Rear wall of a rack RF generator, 500 a year. It keeps RF in and comes off with the water circuit shut. (x,z) in mm from body centre, x rightward seen from the front.

- Covers: inside 213 x 127; screws 9 from outer face: M3 top x -68/7/82, bottom 68/-7/-82; M4 sides z ±36.
- Chassis spacers: M4 (±97.5,0).
- Water ports: 22 hexagons (25/75,-2); locking plate: M4 (2.5,0) and right spacer, 30 N·m. Drain spout: 10x1 (50,-17.5).
- RF jack (-39,15): 16 body, M3 on 24.7 square.
- Finger guard: M4 (-68/-10,15); its 2x4 key enters switch (-80,18), M3 18 apart vertically.
- Inlet (-79,-44): 21 square, M3 34 apart.
- Breaker (-27,-33): 10x22 lever, M3 38x42.
- Earth stud: M5 (-90,-24).
- Fans, 40 mm: (28/72,-38.5), M3 on 32.
- D-subs, 25 and 9 pins: (-66/-16,45.9). BNCs: (19/43,47.1).
- Air: 10 L/s in above z 17; openings 5 mm wide at most.

Mains, water, air, RF and control lines all pass this wall, so it is mostly a pattern of holes. I laser-cut it from 1.5 mm DC01 steel, bend it and zinc-plate it, which keeps its flanges conductive where they meet the covers.

Four flanges, 16 mm deep, lie inside the covers and take their screws. They stop short of the corners, so the bends don't meet. The screws of covers, jack and guard, and the locking plate's left one, go into press nuts, as 1.5 mm of sheet holds only two turns of M4 thread.

The port holes are 27 mm. The hexagons measure 25.4 mm over their corners, so the panel slides off over them with the water lines in place.

The locking plate's screws are 95 mm apart and turn 30 N·m into 30 / 0.095 = 316 N each. The press nut's shank sits 0.9 mm deep in the sheet, so that is 316 / (5.4 x 0.9) = 65 MPa on the hole's edge.

Air enters through 79 holes of 5 mm, 15.5 cm² in all, at 0.010 / 0.00155 = 6.4 m/s. It leaves through rings of 4 mm slots, cut in the panel itself as fan guards.

The part in CadQuery (millimetres):

```python
"""Rear panel."""

from math import cos, radians
import cadquery as cq

WIDTH, HEIGHT, DEPTH, SHEET = 216, 130, 525, 1.5
SIDE, TOP = WIDTH / 2, HEIGHT / 2
REAR_ROW_Y = 516
REAR_ROW = [(x, REAR_ROW_Y) for x in (-68, 7, 82)]
CORNER_SCREWS = [(REAR_ROW_Y, -36), (REAR_ROW_Y, 36)]
FLANGE_EDGE = 7  # from a screw to the edge of its flange
CLEAR = {3: 3.4, 4: 4.5, 5: 5.5}
CLINCH = {3: 4.2, 4: 5.4}
DECK = 8
TIE_RODS = (-97.5, 97.5)
TUBE_R = 25
TUBE_Z = -2
WATER_OUT, WATER_X, WATER_IN = TUBE_R, 2 * TUBE_R, 3 * TUBE_R
PORT_HEX = 22
PORT_PLATE_PITCH = 2 * (TIE_RODS[1] - WATER_X)
TRAY_Z = -17.5
SPOUT = (10, 9)
BOARD_T = 1.6
FAN, FAN_PITCH, VENT_D, VENT_PITCH = (40, 28), 32, 5, 6.6
CONTROL_POST = 30
CONTROL_TOP = DECK + CONTROL_POST + BOARD_T
DSUBS, DSUB_Z = {"User port": (-66, 47), "Serial port": (-16, 25)}, 6.3  # place and jack screws of D-sub 25 and 9
BNCS, BNC_Z, BNC_D = (19, 43), 7.5, 12.7  # BNC, IEC 61169-8
INLET, INLET_PITCH, BREAKER, BREAKER_PITCH = (-79, -44), 34, (-27, -33), (38, 42)
EARTH, REAR_FANS = (-90, -24), [(28, -38.5), (72, -38.5)]
JACK, JACK_PITCH = (-39, 15), 24.7  # 7-16, IEC 61169-4
SWITCH = (-80, 18)
SWITCH_PITCH = 18
GUARD_T = 2
GUARD_PITCH = 58
GUARD_KEY = 4


def grid(dx, dy, about=(0, 0)):
    """The corners of a rectangle, or the ends of a line."""
    return sorted({(about[0] + i * dx / 2, about[1] + k * dy / 2) for i in (-1, 1) for k in (-1, 1)})


def vents(x0, x1, z0, rows):
    """Staggered rows of holes."""
    points = [(x1 - (i + k % 2 / 2) * VENT_PITCH, z0 + k * VENT_PITCH * cos(radians(30))) for i in range(20) for k in rows]
    return [(x, z) for x, z in points if x >= x0]


PORTS = [(WATER_OUT, TUBE_Z), (WATER_IN, TUBE_Z)]
PORT_SCREWS = grid(PORT_PLATE_PITCH, 0, (WATER_X, 0))
SWITCH_SCREWS = grid(0, SWITCH_PITCH, SWITCH)
SYNC = [(x, CONTROL_TOP + BNC_Z) for x in BNCS]


def holes(points, d, depth=4, plane="XZ", origin=(0, 0, 0)):
    return cq.Workplane(plane, origin=origin).pushPoints(points).circle(d / 2).extrude(depth, both=True)


def window(size, radius, place, depth=4):
    x, z = place
    return (
        cq.Workplane("XZ", origin=(x, 0, z))
        .rect(*size)
        .extrude(depth, both=True)
        .edges("|Y")
        .fillet(radius)
    )


def folded(plane, x, depth, t, width):
    """A strip of sheet with two flanges, bent to an inside radius of one thickness."""
    return (
        cq.Workplane(plane)
        .moveTo(-x, depth)
        .lineTo(-x, -2 * t)
        .tangentArcPoint((-x + 2 * t, 0), relative=False)
        .lineTo(x - 2 * t, 0)
        .tangentArcPoint((x, -2 * t), relative=False)
        .lineTo(x, depth)
        .lineTo(x - t, depth)
        .lineTo(x - t, -2 * t)
        .tangentArcPoint((x - 2 * t, -t), relative=False)
        .lineTo(-x + 2 * t, -t)
        .tangentArcPoint((-x + t, -2 * t), relative=False)
        .lineTo(-x + t, depth)
        .close()
        .extrude(width / 2, both=True)
    )


def pan(depth):
    """An end wall on y = 0 with four flanges that lie inside the covers."""
    sides = folded("XY", SIDE - SHEET, depth, SHEET, HEIGHT - 8 * SHEET)
    return sides.union(folded("ZY", TOP - SHEET, depth, SHEET, WIDTH - 8 * SHEET))


intake = vents(-99, -88, 20, range(3)) + vents(-2.5, 97, 20, range(3)) + vents(56, 97, 20, range(3, 7))
panel = pan(REAR_ROW_Y - FLANGE_EDGE - DEPTH)

# flange screws
for s in (-1, 1):
    row = [(s * x, y) for x, y in REAR_ROW]
    panel = panel.cut(holes(row, CLINCH[3], plane="XY", origin=(0, -DEPTH, s * TOP)))
    panel = panel.cut(holes(CORNER_SCREWS, CLINCH[4], plane="YZ", origin=(s * SIDE, -DEPTH, 0)))

# round holes in the wall
for points, d in (
    (grid(JACK_PITCH, JACK_PITCH, JACK), CLINCH[3]),
    (grid(GUARD_PITCH, 0, JACK) + PORT_SCREWS[:1], CLINCH[4]),
    ([p for fan in REAR_FANS for p in grid(FAN_PITCH, FAN_PITCH, fan)] + SWITCH_SCREWS, CLEAR[3]),
    (grid(*BREAKER_PITCH, BREAKER) + grid(INLET_PITCH, 0, INLET), CLEAR[3]),
    (intake, VENT_D),
    (PORTS, PORT_HEX + 5),
    ([(x, 0) for x in TIE_RODS], CLEAR[4]),
    (SYNC, BNC_D + 0.5),
    ([JACK], 17),
    ([EARTH], 5),
):
    panel = panel.cut(holes(points, d))

# fan guards: two rings of slots between four spokes
fans = cq.Workplane("XZ").pushPoints(REAR_FANS)
spokes = fans.rect(FAN[0], 2).extrude(SHEET).union(fans.rect(2, FAN[0]).extrude(SHEET))
for outer, inner in ((19, 15), (13.5, 9.5)):
    ring = fans.circle(outer).extrude(SHEET).cut(fans.circle(inner).extrude(SHEET))
    panel = panel.cut(ring.cut(spokes))

panel = (
    panel.cut(window((3 * GUARD_T, GUARD_KEY + 2.5), 1, SWITCH))
    .cut(window((SPOUT[0] + 2, 5), 0.8, (WATER_X, TRAY_Z + 1.5)))
    .cut(window((22, 22), 2, INLET))
    .cut(window((14, 24), 2, BREAKER))
)
for x, pitch in DSUBS.values():
    for size, radius in (((pitch - 4.5, 11.4), 2), ((pitch + 3.2, 3.2), 1.5)):  # rear-mount cut-out, IEC 60807-3
        panel = panel.cut(window(size, radius, (x, CONTROL_TOP + DSUB_Z)))

result = panel
```
